Under the steered front axle we need a guard that also holds the plastic steering cover from below.

Datum is the centre of the axle beam's underside, x sideways, y aft. The beam is 50 mm wide, and two M8 bolts come through it at x ±82. The cover has M4 threads in 14 mm bosses at (-150, -54), (58, -54), (-110, 92), (110, 92), (184, -34), (100, -54) and (150, -54).

The axle rocks by 5 degrees against its suspension frame. That frame's arms take up x 146 to 184 on both sides, from y 31 aft. Its cross tube begins at y 114 and hangs 32 mm below the datum. In the middle, the pin on which the axle rocks has a 54 mm collar from y 98 to 102, and the frame's hub, just as thick, begins at y 104; both hang 2 mm below the datum. The wheel yokes begin at x ±215.

A stone under the front edge can lift with one wheel's load, 410 N. Expect mud, salt and scraping. 30 a year.

Everything mates in one plane, so the guard is a flat laser-cut plate. It is 4 mm 5052-H32, which stands salt well, and is powder coated. The outer edges are chamfered by 0.5 mm on both faces, because coating is thin on sharp edges and would chip there first.

It reaches 37 mm ahead of the beam. A stone there gives 410 x 37 = 15 N m. It presses on one spot, so only about 74 mm of width carries it, at 77 MPa; the sheet yields at 193 MPa. The rear tongues stick out 76 mm, and there the same stone sets the thickness. In reverse the lower cross tube meets it first, but in forward travel the stone slides on under the beam to the tongues. At a rear corner 410 x 76 = 31 N m then falls on about 76 mm of width and gives 154 MPa. A 3 mm plate would bend there, at 273 MPa.

The outline follows the suspension. Beyond x ±133 the plate ends at y 17, which leaves 14 mm to the arms' ends and 13 mm beside them for the rocking. Its ends at x ±202 stay 13 mm off the yokes. In the middle the rear edge stops at y 84, 14 mm short of the collar. Two 9 mm holes share the beam's bolts, and seven 4.5 mm holes take the cover's screws.

The model, in FreeCAD:

```python
"""Skid plate. Its underside is z = 0, so the datum, the beam's underside, lies at z = 4."""

import FreeCAD as App
import Part
from FreeCAD import Vector

SIDES = (1, -1)
CLEAR = {3: 3.4, 4: 4.5, 5: 5.5, 6: 6.6, 8: 9, 10: 10.5}  # ISO 273 clearance holes
BRACKET_BOLT = 82
SKID_T = 4  # a stone under a rear corner puts 154 MPa into it
SKID_EDGE = 0.5
HOUSING_SCREWS = [(-150, -54), (58, -54), (-110, 92), (110, 92), (184, -34), (100, -54), (150, -54)]  # the last two in the cover's removable front piece


def both(points):
    """The closed outline of which points is the left half."""
    return [*points, *((-x, y) for x, y in reversed(points))]


def plate(points, thickness, radius, holes):
    """Laser-cut plate on z = 0; holes are (x, y, diameter)."""
    outline = Part.makePolygon([Vector(x, y, 0) for x, y in [*points, points[0]]])
    blank = Part.Face(outline).extrude(Vector(0, 0, thickness))
    corners = [e for e in blank.Edges if e.BoundBox.ZLength > thickness / 2]
    blank = blank.makeFillet(radius, corners)
    return blank.cut([Part.makeCylinder(d / 2, thickness + 2, Vector(x, y, -1)) for x, y, d in holes])


def skid_blank():
    edge = [(18, -35), (32, -62), (160, -62), (172, -43), (192, -41), (202, 17), (133, 17), (133, 101), (45, 101), (30, 84)]
    return plate(both(edge), SKID_T, 4, [*((x, y, CLEAR[4]) for x, y in HOUSING_SCREWS), *((s * BRACKET_BOLT, 0, CLEAR[8]) for s in SIDES)])


skid = skid_blank()
flats = [face for face in skid.Faces if face.BoundBox.ZLength < SKID_T / 2]
skid = skid.makeChamfer(SKID_EDGE, [edge for face in flats for edge in face.OuterWire.Edges])

result = skid
Part.show(result)
```
